The last pinion of a servo's train drives the output gear with 0.65 N m, which is 250 N at the teeth, at up to 285 rpm. With z = 0 at its lower end, the output gear has 42 teeth of module 0.4, shifted by -0.35, at 11.0 mm and from z = 0 to 4.1; the ratio is 42:13. A hardened wheel 2.3 mm thick and 14.7 mm across, which brings in the torque and a 96 N side load, must be fixed on it with its lower face at z = 4.4. Both turn together on a fixed 2.0 mm hardened pin, greased, between another gear at z = 0 and a bush at z = 7.1. Quantity: 20,000 a year.

At 250 N on 4.1 mm of face, I estimate a contact stress of 1,600 to 1,700 MPa, still to be tested. Case-hardened 16MnCr5 gives the flanks that hardness over a tough core.

Thirteen teeth, shifted by +0.35, are free of undercut and keep the 11.0 mm centres. The root circle is 4.48 mm, which leaves 1.2 mm of wall over the 2.02 mm bore. The full teeth are 4.4 mm long, up to the wheel.

The teeth run on for another 2.5 mm, turned down to 5.4 mm. The wheel is pressed over this stub and is keyed by all 13 teeth, so the torque doesn't depend on friction, and one hobbing pass cuts both.

The whole is 6.9 mm long, with 0.2 mm of end play. The pin's pressure is (266 + 96) / (2.0 x 6.9) = 26 MPa.

The part in build123d (millimetres):

```python
"""Third pinion, drawn upside down: z = 0 is the stub's end, which is the upper end, at z = 6.9, in the brief."""

import math
from collections import namedtuple
from build123d import *

PRESSURE_ANGLE = 20
Gear = namedtuple("Gear", "module teeth shift backlash trim", defaults=[0.0])  # trim shortens the tips, in modules
THIRD_PINION = Gear(0.4, 13, 0.35, 0.0)


def tip_d(gear):
    return round(gear.module * (gear.teeth + 2 + 2 * gear.shift - 2 * gear.trim), 2)


def root_d(gear):
    return gear.module * (gear.teeth - 2.5 + 2 * gear.shift)


STUB_TIGHT = 0.02
HARD_FLANK_PLAY = 0.01  # the hardened wheel is tight on the stub's tips only, and has this play on its flanks
Hub = namedtuple("Hub", "bore stub_d stub_l face flank_tight", defaults=[STUB_TIGHT])  # a pinion's bore, the stub that takes its wheel, and its full teeth
THIRD_HUB = Hub(2.02, 5.4, 2.5, 4.4, -HARD_FLANK_PLAY)


def level(z):
    return Plane.XY.offset(z)


def turned(points):
    """Half section (radius, z) of a round piece."""
    with BuildSketch(Plane.XZ) as section:
        with BuildLine():
            Polyline(*points, close=True)
        make_face()
    return section.sketch


def teeth(gear, z=0.0, tip=None, root=None):
    """Involute outline with a tooth on +x."""
    pitch_r, pressure = gear.module * gear.teeth / 2, math.radians(PRESSURE_ANGLE)
    base_r, tip_r, root_r = pitch_r * math.cos(pressure), (tip or tip_d(gear)) / 2, (root or root_d(gear)) / 2
    thickness = gear.module * (math.pi / 2 + 2 * gear.shift * math.tan(pressure)) - gear.backlash

    def half_angle(r):
        roll = math.acos(min(base_r / r, 1))
        return thickness / (2 * pitch_r) + math.tan(pressure) - pressure - math.tan(roll) + roll

    def at(r, angle):
        return r * math.cos(angle), r * math.sin(angle)

    foot_r, step = max(base_r, root_r), 2 * math.pi / gear.teeth
    radii = [foot_r + (tip_r - foot_r) * share for share in (0, 0.1, 0.35, 0.65, 1)]
    with BuildSketch(level(z)) as outline:
        with BuildLine():
            for middle in (k * step for k in range(gear.teeth)):
                for side in (-1, 1):
                    Spline(*[at(r, middle + side * half_angle(r)) for r in radii])
                    if root_r < foot_r:
                        Line(*[at(r, middle + side * half_angle(r)) for r in (root_r, foot_r)])
                land, foot = half_angle(tip_r), half_angle(root_r)
                ThreePointArc(*[at(tip_r, middle + a) for a in (-land, 0, land)])
                ThreePointArc(*[at(root_r, middle + a) for a in (foot, step / 2, step - foot)])
        make_face()
    return outline.sketch


def pinion_profile(form, hub):
    """Half section of a pinion's outside, from the stub's end up."""
    stub_r, tip_r = hub.stub_d / 2, tip_d(form) / 2
    return [(stub_r - 0.15, 0), (stub_r, 0.3), (stub_r, hub.stub_l), (tip_r, hub.stub_l), (tip_r, hub.stub_l + hub.face)]


form = THIRD_PINION
hub = THIRD_HUB

with BuildPart() as pinion:
    revolve(turned([(hub.bore / 2, 0), *pinion_profile(form, hub), (hub.bore / 2, hub.stub_l + hub.face)]))
    extrude(teeth(form, tip=tip_d(form) + 0.02), amount=hub.stub_l + hub.face, mode=Mode.INTERSECT)

result = pinion.part
```
